A floor-standing lamp has an inner tube that slides in a fixed outer tube. This nut closes a collet on the inner tube by hand and so sets the lamp's height. Heights are from the outer tube's upper end.

- Outer tube: male thread M25 × 1, from 0 down to -34 mm.
- Collet, which cannot turn: 23.9 mm across at 0, 23.6 at +14, then a cone down to 21 at +21.
- Inner tube: 19 mm, passes through freely.
- Rubber stop ring on the inner tube, 27 mm across. Its underside is at +27 when the column is fully down, and it lands on the nut.
- One turn must free the collet before the nut meets that ring.
- Tightened with a bare hand to about 3 N m.
- Indoor use; 20,000 a year.

The nut has to guide, squeeze and give a good grip. I turn it from 6061-T6 aluminium. Thread, bore and taper are cut in one set-up, so the taper runs true to the thread and closes the collet evenly.

The taper has the collet's own slope, 1.3 mm in 7. One turn lifts the nut 1 mm and frees the collet by 0.19 mm all round. The 24 mm bore above the thread clears the collet's body, and the 19.7 mm mouth clears the inner tube by 0.35 mm a side.

When tight, 30 mm of thread is engaged and the top stands at +26, which leaves exactly one turn below the ring. The 35 mm outside is knurled over 41 mm of its 56 mm length, because 3 N m there needs a grip of 3 / 0.0175 = 171 N. The top narrows to 27 mm, the ring's own size.

The part in CadQuery (millimetres):

```python
"""Lock nut. z = 0 is its lower end, 30 mm below the outer tube's upper end when tight."""

import cadquery as cq

POLE_FOOT = 89
OUTER_D, OUTER_L = 25, 557
NUT_D, NUT_L, NUT_KNURL_L, NUT_TOP_D, NUT_EDGE = 35, 56, 43, 27, 2
NUT_THREAD_L, NUT_BORE, NUT_NECK = 34, 24, 19.7
COLLET_D = 23.6
COLLET_TIP_D = 21
COLLET_H = 21
COLLET_CONE = 7
OUTER_TOP = POLE_FOOT + OUTER_L
NUT_Z = OUTER_TOP - 30


def spin(corners):
    """Revolves corners (radius, height) about z."""
    return cq.Workplane("XZ").polyline(corners).close().revolve(360, (0, 0, 0), (0, 1, 0))


CONE_Z = OUTER_TOP - NUT_Z + COLLET_H
CONE_SLOPE = (COLLET_D - COLLET_TIP_D) / 2 / COLLET_CONE
NUT_TAPER = [(d / 2, CONE_Z + (COLLET_TIP_D - d) / 2 / CONE_SLOPE) for d in (NUT_BORE, NUT_NECK)]
NUT_INSIDE = [(OUTER_D / 2 + 0.5, 0), (OUTER_D / 2, 0.5), (OUTER_D / 2, NUT_THREAD_L), (NUT_BORE / 2, NUT_THREAD_L), *NUT_TAPER, (NUT_NECK / 2, NUT_L)]

nut = spin(NUT_INSIDE + [(NUT_TOP_D / 2, NUT_L), (NUT_D / 2, NUT_KNURL_L), (NUT_D / 2, NUT_EDGE), (NUT_D / 2 - NUT_EDGE, 0)])

result = nut
```
